This part holds a thyristor's spring-loaded firing contact inside the copper cathode post and insulates it from the copper. The post has a 5.7 mm bore, 7 mm deep from its contact face, which then narrows to 4.2 mm; a 1 mm pin runs along the axis through both, a 3.4 mm plunger on the pin's head reaches 1.9 mm deep in service and 0.6 mm with the spring free, and a coil spring 3.2 mm across fills the depth from 1.9 to 6.1 mm, pushing inward on the part with 2.7 N (2.1 N/mm x 1.3 mm). Nothing of the part may stand out of the contact face or drop out while the post is handled, at up to 125 °C in dry nitrogen, and the yearly need is 20,000.

I make a cup, open toward the chip, with a floor for the spring and a hole for the pin. It is injection moulded in glass-filled PPS, which insulates and stays stiff at 125 °C.

**Outside.** A 0.6° taper runs from 5.78 mm at the mouth to 5.64 mm at the closed end. The cup enters the 5.7 mm bore freely and wedges over the 3.8 mm next to the mouth. The same taper frees it from the mould. The spring pushes it against the step in the bore, so the wedge only has to hold it during handling.

**Length.** The cup is 6.8 mm long. A 7 mm cup, just as long as its bore is deep, leaves nothing for tolerances: 0.1 mm too long in a bore 0.1 mm too shallow, it stands 0.2 mm out of the contact face. I hold the cup's length within ±0.1 mm and ask the post's designer to hold the bore's depth within ±0.1 mm, so the mouth lies between flush and 0.4 mm deep. A tubular punch, 5.5 mm across, slips over the plunger and follows the cup into the bore until it meets the step. With the spring free, the plunger still reaches 0.4 mm into the cup, and 0.3 mm into the shortest one.

**Inside.** The bore tapers alike, from 3.8 to 3.68 mm, so the wall is 1 mm throughout. Spring and plunger keep at least 0.36 mm of play on the diameter in the loose cup, and about 0.3 mm once the wedge has squeezed its mouth by 0.08 mm.

**Floor.** It is 0.9 mm thick. Shear under the spring is 2.7 N / (π x 2.8 x 0.9 mm²) = 0.3 MPa. The 1.4 mm hole lets the pin move 0.2 mm sideways, which leaves 1.4 mm to the copper where the pin enters the narrower bore.

CAD program (CadQuery, mm):

```python
"""Gate locator. Its taper enters the post freely, and wedges at the mouth."""

import cadquery as cq

PLAY = 0.2
# The post's pocket is 7 deep; the mouth stays 0.2 inside it, for tolerances
POCKET_D, LOCATOR_GRIP, LOCATOR_BORE, LOCATOR_H, LOCATOR_WALL, DRAFT = 5.7, 0.08, 3.8, 6.8, 0.9, 0.6
PIN_D = 1
LOCATOR_D = POCKET_D + LOCATOR_GRIP

bore = cq.Workplane("XY").circle(LOCATOR_BORE / 2).extrude(LOCATOR_H - LOCATOR_WALL, taper=DRAFT)

cup = (
    cq.Workplane("XY")
    .circle(LOCATOR_D / 2)
    .extrude(LOCATOR_H, taper=DRAFT)
    .cut(bore)
    .faces(">Z")
    .workplane()
    .hole(PIN_D + 2 * PLAY)
)

result = cup
```
